The argon valves and flow controllers of a furnace are welded into one set between two square manifolds, and this piece carries the set on the side of a column. Two level bars stand 20 mm proud of the column, 660 mm apart, with M6 threads 200 mm to one side of its centreline and 230 mm to the other. The manifolds lie across the centreline, 80 and 580 mm above the lower bar, each with two M6 threads in its back, 110 mm apart. The set weighs about 19 kg and should be finished on the bench before it is hung. Indoors; 300 a year.

Nothing here is heavily loaded: 19 kg and the panel's own 8 kg on four M6 screws make under 70 N each. A flat sheet of 3 mm S235 is enough, cut in one operation with all its holes and then painted.

It measures 500 x 720 mm, which puts the upper and lower edges 30 mm beyond the bars' threads. The usual 6.6 mm hole leaves an M6 screw only 0.3 mm to each side. That would take up 0.6 mm of error between the two bars or the two manifolds, and pieces welded this far apart are easily 1 to 2 mm out. So all eight holes are 10 mm, which leaves 2 mm to each side and takes up 4 mm, with an 18 mm washer under each screw's head. Four of them hold the manifolds from behind. Those screws go in on the bench, and their 6 mm heads and 1.6 mm washers then lie in the 20 mm gap between panel and column. The other four holes hang the finished set on the bars from the front.

CAD program (CadQuery, mm):

```python
"""Gas panel. Its origin is on its back, where the column's centreline crosses the line of the lower bar's threads; y points down and z away from the column."""

import cadquery as cq


def both(half, middle=0):
    return (middle - half, middle + half)


PANEL_HOLE = 10  # for M6 with an 18 mm washer; takes up the error of welded bars and manifolds
COLUMN_Y = 1350  # the column's centreline
RAIL_BAR_Z = (2850, 3720, 4380, 5505, 6135, 6690)
PANEL_W = 500
PANEL_T = 3
PANEL_BOLTS = (-200, 230)
GAS_IN_Z = 3800
GAS_OUT_Z = 4300

GAS_BLOCK_BOLTS = [(y, z) for y in both(55, COLUMN_Y) for z in (GAS_IN_Z, GAS_OUT_Z)]

high = RAIL_BAR_Z[2] - RAIL_BAR_Z[1]
result = (
    cq.Workplane("XY")
    .moveTo(25, -high / 2)
    .rect(PANEL_W, high + 2 * 30)
    .extrude(PANEL_T)
    .edges("|Z")
    .fillet(10)
    .faces(">Z")
    .workplane(origin=(0, 0, PANEL_T))
    .pushPoints(
        [(x, y) for x in PANEL_BOLTS for y in (0, -high)]
        + [(y - COLUMN_Y, RAIL_BAR_Z[1] - z) for y, z in GAS_BLOCK_BOLTS]
    )
    .hole(PANEL_HOLE)
)
```
